A robot gripper holds a tapered paper cup, 80 mm in diameter where it is gripped, between two opposed jaws, and each jaw needs a member from its slide to the cup: 200 a year. With the cup's axis as datum and the jaws closed on it, the slide's flat mounting face is 54 mm to the robot's side, with 4.5 mm screw holes 43 and 53 mm out along the jaw's travel, and the slide ends 58 mm out. Each jaw presses with 22 N, 44 N at peak, and the cup must centre itself both along the travel and across it. It touches rubber pads, 22 × 16 mm and about 3 mm thick, their 16 mm along the cup's axis, bonded on. Splashes of coffee and frequent wiping are normal.

A flat finger would let the cup slide toward or away from the robot. I give each one a vee whose two flats are turned 25° either way, so that two opposed fingers can centre the cup in both directions, if it slides on the pads. The flats lie 43 mm from the cup's axis: 40 mm of cup and 3 mm of pad. At the open end they run 1 mm past the pads, up to a rounded corner.

On bare rubber the cup does not centre itself across the travel: it slides along the flats only with friction under tan 25° = 0.47, and dry rubber on card has 0.5 to 0.8. So I ask the pads' designer for a face of UHMW polyethylene, 0.5 mm thick, with friction of 0.2 to 0.3 on the cup. It is vulcanised to the rubber, since glue hardly holds on it. The rubber under it gets 0.5 mm thinner, so the pad keeps its 3 mm and the flats stay where they are. At 22 N a jaw, each of the four pads presses with 12 N, so at 0.2 they still hold nearly 10 N, against 3.6 N for a full 350 ml cup.

The whole outline lies in one plane, so the finger is milled on its side from aluminium, 16 mm thick like the pads. The bare alloy stands coffee and neutral cleaners.

The foot is 20 mm wide and ends flush with the slide. Two M4 threads, 10 mm deep, leave 3 mm of metal outside each. At peak, 44 N × 54 mm = 2,400 N mm pulls about 140 N on the inner screw, and bending at the foot is near 2 MPa. Behind the vee about 7.5 mm of metal remains, enough to keep the finger stiff.

The model, in CadQuery:

```python
"""Finger, with the jaws closed on the cup. x runs out along the jaw's travel, z away from the robot's flange; the cup's axis runs along y, through x = 0 and z = 120."""

from math import cos, radians, sin
import cadquery as cq

TO_CUP = 120
GRIP_H = 46
GRIP_DECK = 4
GUIDE_H = 10
RACK_Z = GRIP_H + GRIP_DECK + GUIDE_H
RACK_T = 6
FINGER_W, FINGER_SCREWS, VEE, GRIP_RADIUS, PAD = 16, (43, 53), 25, 40, (22, 16, 3)  # the pad's thickness includes its polyethylene face
PITCH = {3: 0.5, 4: 0.7, 5: 0.8, 6: 1, 8: 1.25}


def drill(plane, places, d, depth):
    return cq.Workplane(plane).pushPoints(places).circle(d / 2).extrude(depth)


def tap(plane, places, m, depth):
    """Blind threads, with the tap drill two pitches deeper."""
    thread = drill(plane, places, m, depth)
    return thread.union(drill(plane, places, round(m - PITCH[m], 1), depth + 2 * PITCH[m]))


def polar(r, angle):
    return r * cos(radians(angle)), r * sin(radians(angle))


def vee_point(side, out, along):
    """x and z beside one flank of a finger's vee: out from the cup's axis, and along the flank toward its open end."""
    x, z = polar(out, VEE)
    return x - along * sin(radians(VEE)), TO_CUP + side * (z + along * cos(radians(VEE)))


face, root = GRIP_RADIUS + PAD[2], RACK_Z + RACK_T
# a third number rounds that corner
corners = [(38, root), (58, root), (55, TO_CUP, 20), (*vee_point(1, face + 5, 13), 2), (*vee_point(1, face, 13), 1),
           (face / cos(radians(VEE)), TO_CUP, 6), (*vee_point(-1, face, 13), 1)]

finger = cq.Workplane("XZ").polyline([c[:2] for c in corners]).close().extrude(FINGER_W / 2, both=True)
for x, z, *radius in corners:
    if radius:
        finger = finger.edges(cq.selectors.NearestToPointSelector((x, 0, z))).fillet(radius[0])

finger = finger.cut(tap(cq.Plane(origin=(0, 0, root)), [(x, 0) for x in FINGER_SCREWS], 4, 10))

result = finger
```
